Pivot pin between upper arm and wrist frame on a palletizing robot; one per robot, 40 a year.

From the middle plane, the same on both sides: the arm's tapered roller bearings, bore 55, are centred at 71. The frame's bushes, bored 55, run from 81 out to 236, and in the outer end of each a locking assembly, 24 wide, grips the pin. The pin does not turn in the frame. Fitters push it in from one side through both bushes and both bearings, and must be able to draw it out again.

With the arm raised and 600 kg on the tool, the pivot carries 11 kN; count on twice that in an emergency stop.

Since friction holds the pin at both ends, it needs no shoulder or keyway, and can go in from either side. A plain bar would be the cheapest answer, but with both ends flush in the bushes it gives a puller nothing to hold. So each end has a tapped hole on the axis, M16 and 32 deep. With the wrist frame propped and the locks slackened, a slide hammer screws into either end and draws the pin out.

I check it as if only the locking assemblies carried it. Half of 11 kN acts 153 mm from the middle of each lock, which makes 0.84 kN m and 52 MPa on Ø55. In an emergency stop that becomes about 103 MPa, which is modest for shaft steel, and the bushes relieve it further. The moment peaks at the bearings, and the tapped holes end about 125 mm outside their middles, so they don't raise it.

Hardened shafting comes straight and resists scoring when it is pushed through the bearings. Only its skin is hard, so the ends can be drilled and tapped in the softer core. It is sawn to 472, flush with the bushes' outer faces, so each lock grips over its full width. The surface is ground to 0.05 under 55, so it slides in by hand and still lets the lock close on it. Chamfers of 0.4 protect the bores, and the bar is blackened.

CAD program (build123d, mm):

```python
"""Wrist shaft."""

from collections import namedtuple
from build123d import *

CRANK_MID, HOST = 366, 64                 # middle of a crank; thickness of every boss that holds a rod pin
EYE_LIP = 5
UNIT_WIDTH = 44                           # of the double-row bearings
SLIDING = 0.05
Fork = namedtuple("Fork", "shaft bearing width cone cup seal sleeve body flange thick circle screw count lock lock_width lock_screw hub face")
ELBOW_PIVOT = Fork(shaft=70, bearing=125, width=26.25, cone=24, cup=21, seal=12, sleeve=90, body=122, flange=160, thick=10, circle=142, screw=10, count=12, lock=110, lock_width=28, lock_screw=10, hub=92, face=138)
WRIST_PIVOT = Fork(shaft=55, bearing=100, width=22.75, cone=21, cup=18, seal=10, sleeve=70, body=100, flange=140, thick=14, circle=120, screw=8, count=14, lock=85, lock_width=24, lock_screw=8, hub=92, face=222)


def half_section(profile):
    """The face that is revolved about z: (radius, z) corners, or (radius, z, chamfer)."""
    return Face(Wire.make_polygon([(r, 0, z) for r, z in chamfered(profile)]))


def chamfered(profile):
    points = []
    for k, (r, z, *size) in enumerate(profile):
        if size:
            for other in (profile[k - 1], profile[(k + 1) % len(profile)]):
                way = Vector(other[0] - r, other[1] - z).normalized() * size[0]
                points.append((r + way.X, z + way.Y))
        else:
            points.append((r, z))
    return points


GROUND_LEAD = 0.4
CRANK_SEAT = CRANK_MID - HOST // 2 + EYE_LIP              # inner face of a crank's bearing, from the middle of the robot
SHORT = 0.5
ELBOW_SHAFT_HALF = CRANK_SEAT + UNIT_WIDTH - SHORT


def shaft_profile(pivot):
    half, r = ELBOW_SHAFT_HALF if pivot is ELBOW_PIVOT else pivot.face + pivot.thick, (pivot.shaft - SLIDING) / 2
    return [(0, -half), (r, -half, GROUND_LEAD), (r, half, GROUND_LEAD), (0, half)]


# A tapped hole M16 in each end, for a puller: (radius, depth) from the drill's point out to the mouth
PULL_HOLE = [(0, 40.2), (7, 36), (7, 32), (8, 32), (8, 0)]

profile = shaft_profile(WRIST_PIVOT)
half = profile[-1][1]
profile = [*((r, depth - half) for r, depth in PULL_HOLE), *profile[1:-1], *((r, half - depth) for r, depth in PULL_HOLE[::-1])]

with BuildPart() as piece:
    revolve(half_section(profile), Axis.Z)

result = piece.part
```
